- Rear half of a small camera head that tilts 180°. Datum: tilt axis and the head's middle; x to the right as seen from the front, y to the rear, z up, mm.
- The front half meets it at y 0 with an eight-sided edge, 18.9 wide and 19.4 high. It has two screw bosses at z ±5.7, ending in Ø3.0 spigots that stand 0.8 past the joint, for 1.4 x 4 screws.
- Left bearing: bore Ø4.6, from x -9.8 to -10.9. The pivot there is Ø4.4, shared by both halves, and passes four camera leads of Ø0.35. A spring washer Ø4.5 x 6.5 presses toward the head at x -9.5.
- Right pivot belongs to the front half; its collar is Ø5.8.
- A fixed wall stands 14.4 behind the axis. Two Ø3.3 bosses run along x in front of it, with their centres 14 behind the axis at z ±7.4.
- A knock on the head puts 4 N on each bearing.
- 200,000 a year, with moulds that open along y.

The leads must leave along the tilt axis, yet a hole along x cannot be cored in a mould that opens along y. Splitting the hollow left trunnion along its axis solves both: this half carries one side of the Ø4.4 pin and of its Ø2.6 bore, and the leads are laid in before the head is closed.

It is black ABS, injection moulded, with 1.1 mm walls. The eight-sided tub is 10.3 mm deep and narrows by 2° a side. Its rear corner then swings at √(10.3² + 9.3²) = 13.9 mm and clears the wall by 0.5 mm. The bosses are nearer: their near side is √(14² + 7.4²) - 1.65 = 14.2 mm from the axis, which leaves 0.3 mm.

Two wells from the rear sink the screw heads, with 1 mm of material under each head. At the joint, Ø3.2 sockets 0.8 mm deep slip over the spigots and line up the halves. A half-round collar, Ø5.8, gives the washer half of its face, and a notch on the right clears the other collar.

The model, in FreeCAD:

```python
"""Head rear."""

import math
import FreeCAD as App
import Part
from FreeCAD import Vector

STIFF_WALL = 1.1
CLEAR_D = 1.6
SINK_D = 2.9
HEAD_W, HEAD_H, HEAD_TOP_FACET, HEAD_SIDE_FACET = 9.45, 9.7, 6, 6.8
HEAD_BACK = 10.3
HEAD_SCREW_Z = 5.7
SPIGOT = 0.8
HOLLOW_PIN_D, HOLLOW_BORE = 4.4, 2.6
PLATE_X = 9.8
GEAR_X = 11.1
WASHER_ROOM = 0.3
SIDES = (1, -1)


def lean(height, draft):
    return abs(height) * math.tan(math.radians(draft))


def mirrored(half):
    """A closed outline from its half at positive x."""
    return [*half, *((-x, z) for x, z in reversed(half))]


def prism(outline, start, end, draft):
    """A clockwise outline in x and z, drawn at y = start and extruded to y = end, narrowing by the draft."""
    def wire(points, y):
        return Part.makePolygon([Vector(x, y, z) for x, z in [*points, points[0]]])

    narrow = inset_line(outline, lean(end - start, draft))
    return Part.makeLoft([wire(outline, start), wire(narrow, end)], True, True)


def rib(xs, zs, root, tip, draft=0.6):
    (x0, x1), (z0, z1) = sorted(xs), sorted(zs)
    return prism([(x0, z0), (x0, z1), (x1, z1), (x1, z0)], root, tip, draft)


def post(root, tip, d, draft=0.0):
    """A round boss or core pin, d across at its root."""
    axis = tip - root
    if not draft:
        return Part.makeCylinder(d / 2, axis.Length, root, axis)
    return Part.makeCone(d / 2, d / 2 - lean(axis.Length, draft), axis.Length, root, axis)


def inset_line(outline, by):
    """A closed outline moved to its right by a wall's thickness."""
    points = [Vector(x, z, 0) for x, z in outline]
    ways = [(b - a).normalize() for a, b in zip(points, [*points[1:], points[0]])]
    sides = [Vector(w.y, -w.x, 0) for w in ways]
    moved = [p + (a + b) * (by / (1 + a.dot(b))) for p, a, b in zip(points, [sides[-1], *sides], sides)]
    return [(p.x, p.y) for p in moved]


def octagon(shrink):
    w, h, top, side = HEAD_W - shrink, HEAD_H - shrink, HEAD_TOP_FACET - 0.36 * shrink, HEAD_SIDE_FACET - 0.47 * shrink
    return mirrored([(top, h), (w, side), (w, -side), (top, -h)])


def trunnion():
    """The left trunnion, whole and still solid; lead_bore() hollows it for the camera's leads."""
    # the spring washer bears on the left collar
    collar = post(Vector(STIFF_WALL - HEAD_W, 0, 0), Vector(WASHER_ROOM - PLATE_X, 0, 0), HOLLOW_PIN_D + 1.4)
    pin = post(Vector(-HEAD_W, 0, 0), Vector(-GEAR_X, 0, 0), HOLLOW_PIN_D)
    pin = pin.makeChamfer(0.25, [e for e in pin.Edges if abs(e.CenterOfMass.x + GEAR_X) < 0.01])
    return collar.fuse(pin).removeSplitter()


def lead_bore():
    return post(Vector(1.5 - HEAD_W, 0, 0), Vector(-GEAR_X - 0.1, 0, 0), HOLLOW_BORE)


def head_rear_body(inset=0.0):
    return prism(octagon(inset), 0, HEAD_BACK - inset, 2)


def head_screw_wells():
    return [post(Vector(0, HEAD_BACK + 0.1, s * HEAD_SCREW_Z), Vector(0, SPIGOT + 1, s * HEAD_SCREW_Z), SINK_D + 0.3, 0.6)
            for s in SIDES]


def trunnion_notch():
    return post(Vector(HEAD_W - 1.5, 0, 0), Vector(HEAD_W + 0.1, 0, 0), HOLLOW_PIN_D + 1.5)


head = head_rear_body()
# wells for the two screws
wells = [post(Vector(0, HEAD_BACK, s * HEAD_SCREW_Z), Vector(0, 0, s * HEAD_SCREW_Z), 5.1, 0.6) for s in SIDES]
wells += [rib((-1.5, 1.5), (s * HEAD_SCREW_Z, s * 10), HEAD_BACK, 0) for s in SIDES]
cavity = head_rear_body(STIFF_WALL)
for well in wells:
    cavity = cavity.cut(well)
head = head.cut(cavity)
head = head.fuse(trunnion().common(Part.makeBox(20, 5, 10, Vector(-20, 0, -5)))).removeSplitter()
for tool in [*head_screw_wells(), lead_bore(), trunnion_notch()]:
    head = head.cut(tool)
for d, depth in ((3.2, SPIGOT), (CLEAR_D, SPIGOT + 1)):
    for s in SIDES:
        head = head.cut(post(Vector(0, 0, s * HEAD_SCREW_Z), Vector(0, depth, s * HEAD_SCREW_Z), d))

result = head.removeSplitter()
Part.show(result)
```
